This cover closes the electronics end of a robot joint that people work beside. We need 9,000 a year.

Datum: joint axis z. The housing is a 117 mm cylinder, cut by a plane that crosses the axis at z = 41 and rises 17.5° toward +x. On that side a 116 mm outlet barrel joins it at z = 0 with a 6 mm blend. A foam seal 3.2 wide lies on the rim and must be squeezed to 2.15 thick.

Four standoffs with M3 threads end at z = 58.4, at radius 50 and 45° either side of the x axis. Wires bow up to z = 63 near the middle. The cover takes knocks, which shouldn't reach the standoffs alone, and encloses 48 V boards, so it must be flame-retardant. IP54; it comes off for service.

A light, insulating shell with a curved top suits injection moulding, and PC-ABS V0 brings toughness and the flame rating. The wall is 2.2 mm with 2° draft, and the crown at z = 70 leaves 67.8 inside, clear of the wires.

Four open-sided bays drop the screw seats to the standoffs at z = 58.4, so short M3 screws do and their heads lie below the crown. The bays have 3° draft. The screw holes open into the sealed room, so a nylon sealing washer, 6 mm across and 0.5 thick, goes under each head.

Round the rim a bead laps the housing by 1.6 mm as a skirt. From 50° off the outlet its edge rises, as the blend would foul it, and within 33° it no longer laps the housing. Six small ribs inside the skirt centre the cap on the 117 mm cylinder and pass side knocks to the housing. Behind the skirt is a rebate for the foam, set to leave it 2.15 mm.

The part in CadQuery (millimetres):

```python
"""Large cap."""

from math import cos, radians, sin, sqrt, tan
import cadquery as cq

body_d = 117
rim = 41  # the slanted rim, where it crosses the axis
slant = 17.5
top = 70
crown = 2.5
cap_edge = 7
cap_wall = 2.2
deck = 19.5  # top of the motor's barrel
# under the cap, with angles from the side port
post_r = 50
posts = (45, 135, 225, 315)
cap_standoff = 12

CLEAR = {3: 3.4}
DRAFT = 1
CAP_DRAFT, BAY_DRAFT = 2, 3
GASKET_SQUEEZED = 2.15
BEAD_OUT, BEAD_T = 1.7, 1.6
SKIRT, SKIRT_PLAY, SKIRT_END = 1.6, 0.4, 50  # the bead laps the housing so far, from that angle off the side port
CAP_GUIDES, CAP_GUIDE_R = (55, 105, 155, 205, 255, 305), 0.6  # ribs in the skirt
PIN_HEAD_T = 2.5
BRAKE_STROKE = 3
SINK_T, SPACER, BOARD_T, STANDOFF, COVER_T = 2.28, 3, 1.6, 13, 1.52

r = body_d / 2
sink_z = deck + PIN_HEAD_T + BRAKE_STROKE
sink_top = sink_z + SINK_T
board_z = sink_top + SPACER
board_top = board_z + BOARD_T
cover_z = board_top + STANDOFF
cap_floor = cover_z + COVER_T + cap_standoff


def around(radius, angles, z=0):
    """A workplane with points at evenly spaced angles."""
    return cq.Workplane("XY", origin=(0, 0, z)).polarArray(radius, angles[0], angles[-1] - angles[0], len(angles))


def drafted(height):
    return height * tan(radians(DRAFT))


def dome(wall):
    """The cap's tapered and crowned body, that much under its outside."""
    low = rim - r * tan(radians(slant)) - 2
    peak = top - wall
    shoulder = peak - 1.3 * crown
    foot = r - 0.3 - wall
    edge = foot - (shoulder - low) * tan(radians(CAP_DRAFT))
    crown_r = (edge**2 + (peak - shoulder) ** 2) / (2 * (peak - shoulder))
    middle = (edge / 2, peak - crown_r + sqrt(crown_r**2 - edge**2 / 4))
    return (
        cq.Workplane("XZ")
        .moveTo(0, peak)
        .lineTo(0, low)
        .lineTo(foot, low)
        .lineTo(edge, shoulder)
        .threePointArc(middle, (0, peak))
        .close()
        .revolve(360, (0, 0, 0), (0, 1, 0))
        .faces("%CONE")
        .edges(">Z")
        .fillet(cap_edge - wall)
    )


def screw_bays(z, width, height):
    return around(post_r + 7, posts, z).slot2D(14 + width, width).extrude(height, taper=-BAY_DRAFT)


def rim_outline(radius, h):
    """Where a cylinder about the axis meets the slanted rim, raised by h."""
    a = radians(slant)
    plane = cq.Plane(origin=(0, 0, rim + h / cos(a)), xDir=(cos(a), 0, sin(a)), normal=(-sin(a), 0, cos(a)))
    return cq.Workplane(plane).ellipse(radius / cos(a), radius).val()


def slanted_disc(radius, height):
    """Drafted along the axis, from the skirt's edge to that height over the rim."""
    outlines = [rim_outline(radius - drafted(h), h) for h in (-SKIRT - 1, height)]
    return cq.Workplane(obj=cq.Solid.makeLoft(outlines, True))


def under_the_cap():
    """All below the skirt's edge, which rises to clear the side port's blend."""
    end, far = r * cos(radians(SKIRT_END)), r + 30
    edge = [(x, rim + x * tan(radians(slant)) + h / cos(radians(slant))) for x, h in ((-far, -SKIRT), (end, -SKIRT), (r - 2, 1), (far, 1))]
    return cq.Workplane("XZ").polyline([(-far, -20), (far, -20), *edge[::-1]]).close().extrude(far, both=True)


def cap_skin():
    return (
        dome(0)
        .union(slanted_disc(r + BEAD_OUT, GASKET_SQUEEZED + BEAD_T))
        .cut(under_the_cap())
        .cut(screw_bays(cap_floor + cap_wall, 6.4, 12))
    )


def cap_room():
    """The gasket is stuck into the rebate behind the skirt. The skirt's ribs centre the cap on the housing."""
    return (
        slanted_disc(r + SKIRT_PLAY, GASKET_SQUEEZED)
        .cut(around(r + CAP_GUIDE_R, CAP_GUIDES).circle(CAP_GUIDE_R).extrude(top))
        .union(dome(cap_wall))
        .cut(screw_bays(cap_floor, 9.4, 14))
        .union(around(post_r, posts, cap_floor).circle(CLEAR[3] / 2).extrude(cap_wall))
    )


result = cap_skin().cut(cap_room())
```
